- Carries one phase, 630 A, from a roof bushing to its busbar in a 12 kV switchgear cell, at up to 40 °C without fans.
- Datum: the roof, and the rear face of the bushing's 50 x 8 bar. That bar ends 240 up, with 13.5 holes at 180 and 220. The bushing's epoxy ends 150 up.
- Own busbar: aluminium, front face 274 behind, 460 to 540 up, holes at 480 and 520.
- Two other phases cross the same plane. One busbar has its front face 274 behind, 190 to 270 up. The other has its rear face 16 ahead, 460 to 540 up.
- Air: 130 to other phases, 120 to earth.
- Fault: 20 kA for 3 s. At the 51 kA peak, the neighbouring phase pushes sideways with 2.1 kN/m.
- Quantity: 300 a year.

The route decides this part: it must climb between two foreign busbars. With square bends it would have to run 404 up to clear the lower one by 130, and would then pass only some 60 from the upper one. A run sloping at 30° clears them by 135 and 166.

- **Section:** copper 50 x 8. 630 / 400 = 1.6 A/mm², and 2.2 beside a 13.5 hole. In the fault, 20 kA x √3 / 400 = 87 A√s/mm².
- **Ends:** 80 of lap with two holes 40 apart, on the bushing bar's rear face and the busbar's front face.
- **Strength:** the sideways push meets the 50 edge. Taken as a simple beam 533 long, 2.1 x 533² / 8 / 3,333 = 22 N/mm².

Flat bar is bent twice at 8 inside radius, one thickness, then drilled. One continuous bar needs no joint on the way. Only the laps are tinned.

The model, in OpenSCAD:

```openscad
// Riser C. y = 0 is the cell's front and z = 0 its floor; the brief's datum lies at y = 1136, z = 1700. x = 0 is the bar's middle.

$fn = 96;

BODY_H = 1700;
CLEAR_12 = 13.5;
BUSBAR_W = 80;
BUSBAR_Y = 1410;  // front face
BUSBAR_Z = 2200;  // middle
BAR_W = 50;
BAR_T = 8;
BAR_EDGE = 2;
BAR_END = 20;
BAR_PITCH = 40;  // bar end 50
LINK_Y = 1120;  // 8 ahead of the bushing bar's front face
BUSHING_Y = LINK_Y + 1.5 * BAR_T;
BUSHING_BAR = 240;
RISER_FOOT = BODY_H + BUSHING_BAR - 2 * BAR_PITCH;
RISER_Z = 1975;  // where the riser bends
RISER_SLOPE = 30;
RISER_Y = [BUSHING_Y + BAR_T, BUSBAR_Y - BAR_T / 2];
RISER_RISE = (RISER_Y[1] - RISER_Y[0]) * tan(RISER_SLOPE);
RISER_TOP = BUSBAR_Z + BUSBAR_W / 2;

BEND_R = 1.5 * BAR_T;  // at the middle line
BEND_ANGLE = 90 - RISER_SLOPE;
BEND_LEG = BEND_R * tan(BEND_ANGLE / 2);  // from the corner to the start of the bend
BEND_STEP = BEND_ANGLE / 16;
eps = 0.1;

// Middle line of the bar: [y, z, tilt from upright]
path = [
    [RISER_Y[0], RISER_FOOT, 0],
    for (t = [0 : BEND_STEP : BEND_ANGLE])
        [RISER_Y[0] + BEND_R * (1 - cos(t)),
         RISER_Z - BEND_LEG + BEND_R * sin(t), t],
    for (t = [BEND_ANGLE : -BEND_STEP : 0])
        [RISER_Y[1] - BEND_R * (1 - cos(t)),
         RISER_Z + RISER_RISE + BEND_LEG - BEND_R * sin(t), t],
    [RISER_Y[1], RISER_TOP, 0]
];

// Round-edged bar section, counterclockwise
section = [
    for (corner = [[1, 1, 0], [-1, 1, 90], [-1, -1, 180], [1, -1, 270]])
        for (a = [0 : 7.5 : 90])
            [corner[0] * (BAR_W / 2 - BAR_EDGE) + BAR_EDGE * cos(corner[2] + a),
             corner[1] * (BAR_T / 2 - BAR_EDGE) + BAR_EDGE * sin(corner[2] + a)]
];

// Sweeps a section along a line of [y, z, tilt]
module sweep(section, path) {
    n = len(section);
    last = len(path) - 1;
    polyhedron(
        points = [
            for (p = path) for (s = section)
                [s[0], p[0] + s[1] * cos(p[2]), p[1] - s[1] * sin(p[2])]
        ],
        faces = [
            [for (i = [0 : n - 1]) i],
            [for (i = [n - 1 : -1 : 0]) last * n + i],
            for (k = [0 : last - 1]) for (i = [0 : n - 1])
                let (a = k * n + i, b = k * n + (i + 1) % n)
                    each [[a, a + n, b + n], [a, b + n, b]]
        ],
        convexity = 6
    );
}

// The two holes of a bar end 50, from that end up (1) or down (-1).
module lap(y, z, way) {
    for (along = [BAR_END, BAR_END + BAR_PITCH])
        translate([0, y, z + way * along])
            rotate([90, 0, 0])
                cylinder(d = CLEAR_12, h = BAR_T + 2 * eps, center = true);
}

// Round-edged copper 50 x 8
difference() {
    sweep(section, path);
    lap(RISER_Y[0], RISER_FOOT, 1);
    lap(RISER_Y[1], RISER_TOP, -1);
}
```
